In front of a wheelchair user, a laptop tray hangs from a tilting joint. This part connects the joint to the tray.

Datum: the joint's axis, seen from the front.

- Joint: a flat disc, 104 mm in diameter, centred 12 mm below the axis. Three M6 screws in short slots, on a 43 mm radius at 55°, 125° and 270°, let the tray be levelled.
- Two screw heads, 10.5 mm wide and 3.3 mm high, stand on the disc 18 mm above and below the axis. They turn with it by up to 6° each way during levelling, which is as far as the slots reach.
- Tray: its flat back starts 28 mm below the axis. It takes the lowest M6 screw and two M5 screws, 46 mm either side at 54 mm below. Its top lip has a gap 128 mm wide, which is cut on down into the back, to 48 mm below the axis.
- A stick-on spirit level, 34 × 14 mm, belongs in view at 76 mm below.
- Load: a 1.3 kg laptop, and a 50 N push 300 mm below the axis.

1,000 a year.

Disc and tray both offer flat faces, so a flat plate between them is enough. It is 5 mm sheet, 5052-H32, laser-cut, tumbled and powder coated.

The thickness also hides the two screw heads: they are 3.3 mm high and stand in holes of 13 and 18 mm, so the plate can lie flat on the disc. The holes are wider than the heads because the plate turns a little on the disc when the tray is levelled. The upper hole is the 18 mm one: its head lies 30 mm from the disc's centre and moves 3.1 mm at 6°, and has 3.75 mm of room. A 13 mm hole would leave it 1.25 mm and stop the levelling at 2.4°. The lower head moves only 0.6 mm, so 13 mm is enough there.

At 124 mm wide, it passes the gap in the tray's lip with 2 mm on each side. It runs from 36 mm above the axis to 98 mm below. That covers all three M6 screws, overlaps the tray by 50 mm, and leaves a place for the spirit level.

The push bends it most at the M5 row: 50 N × 246 mm = 12.3 N m. About 106 mm of width remains there, so the stress is 12,300 / 442 = 28 MPa. The M6 holes are 6.6 mm and the M5 holes 5.5 mm.

CAD program (build123d, mm):

```python
"""Hanger."""

import math
from functools import cache
from build123d import *

CLEAR = {3: 3.4, 4: 4.5, 5: 5.5, 6: 6.6, 8: 9, 10: 11}
DISC_AT = (0, -12)
DISC_SCREW_R = 43
CLAMP_SCREWS = [(0, -18), (0, 18)]
HANGER = (124, -98, 36)
HANGER_T = 5
HANGER_SCREWS = [(-46, -54), (46, -54)]
THROUGH = 1000


def spun(point, angle):
    c, s = math.cos(math.radians(angle)), math.sin(math.radians(angle))
    return point[0] * c - point[1] * s, point[0] * s + point[1] * c


def plus(a, b, times=1):
    return a[0] + times * b[0], a[1] + times * b[1]


def cornered(corners):
    """A polygon through corners (x, y) or (x, y, radius)."""
    stops = []
    for k, corner in enumerate(corners):
        here, before, after = (Vector(*p[:2]) for p in (corner, corners[k - 1], corners[(k + 1) % len(corners)]))
        if len(corner) == 2 or not corner[2]:
            stops.append([here])
            continue
        u, v = (before - here).normalized(), (after - here).normalized()
        half, r = math.acos(u.dot(v)) / 2, corner[2]
        stops.append([here + u * r / math.tan(half), here + (u + v).normalized() * (r / math.sin(half) - r), here + v * r / math.tan(half)])
    edges = []
    for stop, following in zip(stops, stops[1:] + stops[:1]):
        if len(stop) == 3:
            edges.append(Edge.make_three_point_arc(*stop))
        if (stop[-1] - following[0]).length > 1e-6:
            edges.append(Edge.make_line(stop[-1], following[0]))
    face = Face(Wire(edges))
    return face if face.normal_at().Z > 0 else -face


def holes(d, spots, plane=Plane.XY, depth=THROUGH):
    with Locations([plane.location * Pos(*spot) for spot in spots]):
        Hole(d / 2, depth)


DISC_SCREWS = [plus(DISC_AT, spun((DISC_SCREW_R, 0), angle)) for angle in (55, 125, 270)]


@cache
def make_hanger():
    w, bottom, top = HANGER
    with BuildPart() as hanger:
        extrude(cornered([(-w / 2, bottom, 4), (w / 2, bottom, 4), (w / 2, top, 16), (-w / 2, top, 4)]), HANGER_T)
        holes(13, CLAMP_SCREWS[:1])  # round the lower screw head on the disc
        holes(18, CLAMP_SCREWS[1:])  # round the upper one, which moves further in levelling
        holes(CLEAR[6], DISC_SCREWS)
        holes(CLEAR[5], HANGER_SCREWS)
    return hanger.part


result = make_hanger()
```
